A robot vacuum cleaner has its fan in the removable dirt bin. Two sprung contacts on the robot feed the fan when the bin slides in. Design one that serves for both poles: 100,000 a year.

Datum: the centre of its mounting hole, on the seat; x toward the bin, z up.

- Seat: the top of a 5 mm plastic boss, with a pilot hole for a 2.2 mm screw. Ribs on both sides leave a channel 8.4 mm wide.
- Mate: a flat, upright, nickel-plated pad on the bin, 8 mm wide, from z 9.3 to 16.1. It arrives along x and stops at x 11.5.
- Supply: a soldered lead, 1.2 mm over its insulation, arriving on the side away from the bin.

The current is about 1 A. A push of about 2 N is enough; much more would work against the bin's latch. Fine dust settles here, and the bin goes in and out every day.

The part has to be spring and conductor at once, which points to phosphor bronze. A progressive die pierces, bends and parts it from 0.3 mm strip, and nickel plating matches the pad.

The strip is 8 mm wide, so the ribs guide it with 0.2 mm on each side and it cannot turn about its single screw. The mounting hole is 2.4 mm. Behind it a 7 mm tail has a 1.2 mm hole for the soldered lead.

Toward the bin the foot runs 7.1 mm, then bends up by 67 degrees into an 11 mm leg. A second bend of 40 degrees turns the tip back, so the pad meets a smooth crest and no cut edge. This is the free shape, with the crest at x 12.9 and z 11.6. With the bin home the crest lies at x 11.5 and z 12.1, well within the pad.

At 2 N the moment at the foot is 24 N mm. The section has 0.12 mm³, which gives 200 MPa.

A first bend of 75 degrees on this foot would bring the free crest no further than x 11.5, where it would only touch the pad, with no push. At 110 GPa and 0.018 mm⁴, 2 N moves the crest by 1.4 mm: 0.7 from the foot ahead of the screw head, 0.2 from the first bend and 0.5 from the leg. The first bend is therefore 67 degrees, which puts the free crest at x 12.9. The program works the foot out from this angle and the 1.4 mm.

The model, in build123d:

```python
"""Contact leaf, in its free shape."""

from math import cos, radians, sin
from build123d import *

SMALL_CLEAR = 2.4
CONTACT_W = 8
CONTACT = 0.3
CONTACT_BEND = 1.2
LEAF_Y = 67
LEAF_ANGLES = (67, 40)
LEAF_PRESS = 1.4  # the pad presses the free crest in by this, for 2 N
LEAF_LEGS = (11, 2.5)
BIN_FRONT = 80
CUT = Mode.SUBTRACT


def discs(r, *centres):
    with BuildSketch() as sketch:
        with Locations(*centres or [(0, 0)]):
            Circle(r)
    return sketch.sketch


def toward(start, length, angle):
    return (start[0] + length * cos(radians(angle)), start[1] + length * sin(radians(angle)))


def prism(sketch, z0, z1, angle=0):
    """A sketch carried from z0 to z1, narrowing on the way by the draft angle."""
    solids = []
    for face in sketch.faces():
        solid = Solid.extrude(Pos(0, 0, z0) * face, (0, 0, z1 - z0))
        if angle:
            sides = [f for f in solid.faces() if abs(f.normal_at().Z) < 0.5]
            solid = solid.draft(sides, Plane((0, 0, z0), z_dir=(0, 0, z1 - z0)), angle)
        solids.append(solid)
    return solids[0] if len(solids) == 1 else Part(solids)


def pocket(sketch, z0, z1, angle=0):
    add(prism(sketch, z0, z1, angle), mode=CUT)


def holes(places, d, z0, z1, angle=0):
    pocket(discs(d / 2, *places), z0, z1, angle)


CONTACT_TAIL, LEAD_BORE = 7, (1.2, -5.2)  # the lead is soldered into this hole: diameter, x
PAD_FACE = BIN_FRONT - CONTACT_BEND - CONTACT
LEAF_BENDS = list(zip(LEAF_ANGLES, LEAF_LEGS))
LEAF_FOOT = PAD_FACE + LEAF_PRESS - LEAF_Y - CONTACT_BEND - CONTACT - LEAF_LEGS[0] * cos(radians(LEAF_ANGLES[0]))
foot = LEAF_FOOT
bends = LEAF_BENDS

at, heading, t = (foot, CONTACT / 2), 0, CONTACT / 2
with BuildPart() as strip:
    with BuildSketch(Plane.XZ):
        with BuildLine():
            for side in (t, -t):
                at, heading, r = (foot, t + side), 0, CONTACT_BEND + t - side
                Line((-CONTACT_TAIL, t + side), at)
                for angle, length in bends:
                    centre = toward(at, r, heading + 90)
                    CenterArc(centre, r, heading - 90, angle)
                    heading += angle
                    start = toward(centre, r, heading - 90)
                    at = toward(start, length, heading)
                    Line(start, at)
            Line(at, toward(at, CONTACT, heading + 90))
            Line((-CONTACT_TAIL, 0), (-CONTACT_TAIL, CONTACT))
        make_face()
    extrude(amount=CONTACT_W / 2, both=True)
    holes([(0, 0)], SMALL_CLEAR, 0, CONTACT)
    holes([(LEAD_BORE[1], 0)], LEAD_BORE[0], 0, CONTACT)

result = strip.part
```
